This wheel turns the rotor shaft of a toy quadcopter. Heights z are in mm from the floor.
- Pinion: 11 teeth, module 0.3, 20°, profile shift +0.35, no thinning, z=2 to 5, 12 mm from the wheel's axis
- Ratio: about 6.3 to 1
- Shaft: Ø2.1 knurl from z=2.2 to 4.9, with a Ø3.2 head directly below, which pushes the wheel up with the 0.5 N of lift
- Lower bearing: bronze bush, bore 2, outside 4, lower face at z=5.3; it takes that lift from the wheel
- Shaft and wheel float 0.2 mm up and down
- Speed 4,250 rpm; torque 6.5 mN m, 8 at most
- Floor below at z=0.9
- 400,000 a year; light and quiet, with no oiling by the user

Acetal slides well on bronze and on a nylon or metal pinion without added oil, and moulding gives the small teeth at this volume.

The centres fix the count: 2 x 12 / 0.3 - 11 = 69 teeth, or 6.27 to 1. A shift of -0.35 balances the pinion's and keeps the 12 mm. The teeth are thinned by 0.08 mm for backlash. At 8 mN m they carry 8 / 10.35 = 0.8 N.

The rim is 2.2 mm wide, from z=2.2 to 4.4. With 0.2 mm of float either way it never leaves the pinion's face.

Inside the rim the web is only 0.9 mm thick, with six 4.6 mm holes to save weight. The gates' pips lie in the web's lower recess, away from the teeth and the thrust face.

The hub is 4.4 mm across and rises to z=5.1. Its top runs on the bush under lift, at about 0.5 N / 7.5 mm² = 0.07 MPa. The bore is 2.05 mm, a press fit on the knurl.

The model, in CadQuery:

```python
"""Main gear."""

import math
import cadquery as cq

MODULE = 0.3
GEAR_TEETH = 69
SHIFT = 0.35
BACKLASH = 0.08
PRESSURE_ANGLE = 20
GEAR_PRESS = 0.05
GEAR_Z, GEAR_W, GEAR_WEB, GEAR_RIM_R, GEAR_HUB_D, GEAR_HUB_TOP = 2.2, 2.2, 0.9, 9, 4.4, 5.1
GEAR_HOLES, GEAR_HOLE_R, GEAR_HOLE_D, GEAR_GATES, GEAR_GATE_R, GEAR_GATE_D = 6, 5.7, 4.6, 3, 7.4, 1
KNURL_D = 2.1


def polar(radius, angle):
    return radius * math.cos(math.radians(angle)), radius * math.sin(math.radians(angle))


def gear_outline(plane, teeth, shift, thinning):
    """An involute spur wheel, one tooth along +x."""
    alpha, pitch = math.radians(PRESSURE_ANGLE), MODULE * teeth / 2
    base, tip, root = pitch * math.cos(alpha), pitch + MODULE * (1 + shift), pitch - MODULE * (1.25 - shift)
    thick = MODULE * (math.pi / 2 + 2 * shift * math.tan(alpha)) - thinning
    middle = (root + tip) / 2

    def half(r):
        roll = math.acos(base / r)
        return math.degrees(thick / (2 * pitch) + math.tan(alpha) - alpha - math.tan(roll) + roll)

    wheel = plane.moveTo(*polar(root, -half(root)))
    for k in range(teeth):
        at = 360 * k / teeth
        if k > 0:
            wheel = wheel.lineTo(*polar(root, at - half(root)))
        wheel = (
            wheel.threePointArc(polar(middle, at - half(middle)), polar(tip, at - half(tip)))
            .lineTo(*polar(tip, at + half(tip)))
            .threePointArc(polar(middle, at + half(middle)), polar(root, at + half(root)))
        )
    return wheel.close()


dish = (GEAR_W - GEAR_WEB) / 2
bottom = cq.Workplane("XY", origin=(0, 0, GEAR_Z))

gear = gear_outline(bottom, GEAR_TEETH, -SHIFT, BACKLASH).extrude(GEAR_W)
gear = gear.cut(bottom.circle(GEAR_RIM_R).extrude(dish))
gear = gear.cut(bottom.workplane(offset=GEAR_W - dish).circle(GEAR_RIM_R).extrude(dish))

# pips of the pin gates, under the web
gear = gear.union(
    bottom.polarArray(GEAR_GATE_R, 180 / GEAR_HOLES, 360, GEAR_GATES).circle(GEAR_GATE_D / 2).extrude(dish)
)
gear = gear.union(bottom.circle(GEAR_HUB_D / 2).extrude(GEAR_HUB_TOP - GEAR_Z))
gear = gear.cut(bottom.circle((KNURL_D - GEAR_PRESS) / 2).extrude(GEAR_HUB_TOP))
gear = gear.cut(
    cq.Workplane(obj=cq.Solid.makeCone(KNURL_D / 2 + 0.15, KNURL_D / 2 - 0.15, 0.3, pnt=cq.Vector(0, 0, GEAR_Z)))
)
gear = gear.cut(
    bottom.polarArray(GEAR_HOLE_R, 0, 360, GEAR_HOLES).circle(GEAR_HOLE_D / 2).extrude(GEAR_W)
)

result = gear
```
